- Closes the back of a robot gripper's case against paper dust, and lets three lines out.
- Datum: the middle of the case's back, at the deck's top; seen from outside.
- The case is 620 mm wide over its side panels. The roof's top edge is 215 mm above the deck.
- Two corner posts stand behind, with M5 threads 288 mm left and right, at heights 55 and 145 mm.
- A cable and two air hoses, 6 to 8 mm thick, leave about 235 mm right of the middle, the cable 58 mm up and the hoses 84 mm up. The cable's M12 plug is already on. A rubber edge strip for 2 mm sheet protects them.
- No load but hands. It comes off for service.
- 500 a year.

This is a cover that rides on the end of an arm, so it should be thin and light. The edge strip asks for 2 mm sheet, and four screws hold that flat enough. In 5052 the panel weighs about 0.7 kg.

It spans the full 620 mm and so covers the side panels' edges. It starts 0.5 mm above the deck, which keeps it from jamming there, and runs up over the roof's edge to 215 mm, so dust finds no straight gap at the top.

The lines leave through a window of 47 × 80 mm. That passes an M12 plug with the rubber strip in place, and the 10 mm corners let the strip bend round without a kink. But the strip takes only 2 mm all round, and the three lines fill about 1 of the 32 cm² that are left, so the window alone would let paper dust in. A block of soft closed-cell foam therefore closes it, 47 × 80 mm and 20 mm thick, with a slit from its edge for each line. It is squeezed into the window once the lines are through. It is 4 mm larger each way than the opening in the strip, so it holds without glue, and it pulls out again to let the plug through at service.

Everything is cut in one laser pass, with 5.5 mm screw holes and 2 mm outer corners, then powder-coated. There is no bend, so the panel needs no tool of its own.

The part in CadQuery (millimetres):

```python
"""Rear panel."""

import cadquery as cq

CLEAR = {3: 3.4, 4: 4.5, 5: 5.5, 6: 6.6, 8: 9, 10: 11, 12: 13.5, 16: 17.5, 20: 22, 24: 26}
CASE_X = 310
CASE_HIGH = 200
ROOF_T = 15
POST = 40
PANEL_T = 2


def oblong(x0, x1, y0, y1, radius):
    """A plate on z = 0 with rounded corners."""
    return (
        cq.Workplane("XY", origin=((x0 + x1) / 2, (y0 + y1) / 2, 0))
        .rect(x1 - x0, y1 - y0)
        .extrude(PANEL_T)
        .edges("|Z")
        .fillet(radius)
    )


POST_X = CASE_X - PANEL_T - POST / 2
PANEL_HIGH, PANEL_ROWS = CASE_HIGH + ROOF_T, (55, CASE_HIGH - 55)


def panel_screws(half):
    return [(x, z) for x in (-half, half) for z in PANEL_ROWS]


screws = cq.Workplane("XY").pushPoints(panel_screws(POST_X)).circle(CLEAR[5] / 2).extrude(PANEL_T)

# A foam block, 47 x 80 x 20 and slit for the lines, closes the window
window = oblong(215, 262, 20, 100, 10)

result = oblong(-CASE_X, CASE_X, 0.5, PANEL_HIGH, 2).cut(screws).cut(window)
```
